Design the removable insulation for the left side of a heated chamber, whose wall runs at 160 °C behind a 300 W heater. Measure from the cabinet's front face and the chamber's mid-height. The heater's studs end 15 mm out from the wall, level with the edges of the roof, floor and rear insulation, against which this part closes. That stack is 269 mm high and ends 331 mm back; a hinge plate occupies the first 5.5 mm. A cut-out 15 mm in diameter, 270 back and 62 below mid-height, stands 25 mm out from the wall, with its wires leaving outward. Two straps round the whole stack hold it, and from those edges there is 67 mm to the cabinet's side. One per oven, 500 a year.

A single flat slab can be lifted away once the straps are off and the cut-out's two leads, which pass through the slab, are pulled off their tabs. That lays the heater and cut-out bare. Ceramic fibre board stands the heat and is stiff enough to span the 15 mm air space without a frame. It is sawn to size and needs no tool.

The slab is 269 mm high, to cover the edges of the roof and floor insulation. It runs from 6.5 to 331 mm, starting 1 mm behind the hinge plate and ending flush with the rear insulation.

At 25 mm thick, with a conductivity near 0.07 W/mK and 110 K across it, it passes 0.07 × 0.087 × 110 / 0.025 = 27 W, under a tenth of the heater's power. One 25 mm hole clears the cut-out by 5 mm all round and lets its wires out.

CAD program (build123d, mm):

```python
"""Side insulation. With the straps undone and the cut-out's leads pulled off, it lifts off and lays the heater and its cut-out bare.

It is drawn lying flat: x points up from the chamber's mid-height, y back from the cabinet's front face, and z outward from the slab's inner face.
"""

from build123d import *

T = 1.5
PLATE_T = 4
ROOM, ROOM_DEPTH = 203, 305
WALL = 5
FLANGE_Y = -4
BACK_Y = FLANGE_Y + ROOM_DEPTH + WALL
SHELL = ROOM + 2 * WALL
SPREADER_T = 3
LIMIT_AT = (-62, 270)
CUTOUT_HOLE = 25
SLAB = 25
SIDE_SLAB_Y = T + PLATE_T + 1
SLAB_END = BACK_Y + SLAB
SLAB_H = SHELL + 2 * SPREADER_T
JACKET_H = SLAB_H + 2 * SLAB
SIDE_HOLES = {CUTOUT_HOLE: [LIMIT_AT]}
SUB = Mode.SUBTRACT


def pierce(d, places, depth=T):
    with Locations(*places):
        Cylinder(d / 2, 2 * depth, mode=SUB)


def board(left, right, start, end, holes):
    with Locations((left, start)):
        Box(right - left, end - start, SLAB, align=Align.MIN)
    for d, places in holes.items():
        pierce(d, places, SLAB)


holes = SIDE_HOLES

with BuildPart() as slab:
    board(-JACKET_H / 2, JACKET_H / 2, SIDE_SLAB_Y, SLAB_END, holes)

result = slab.part
```
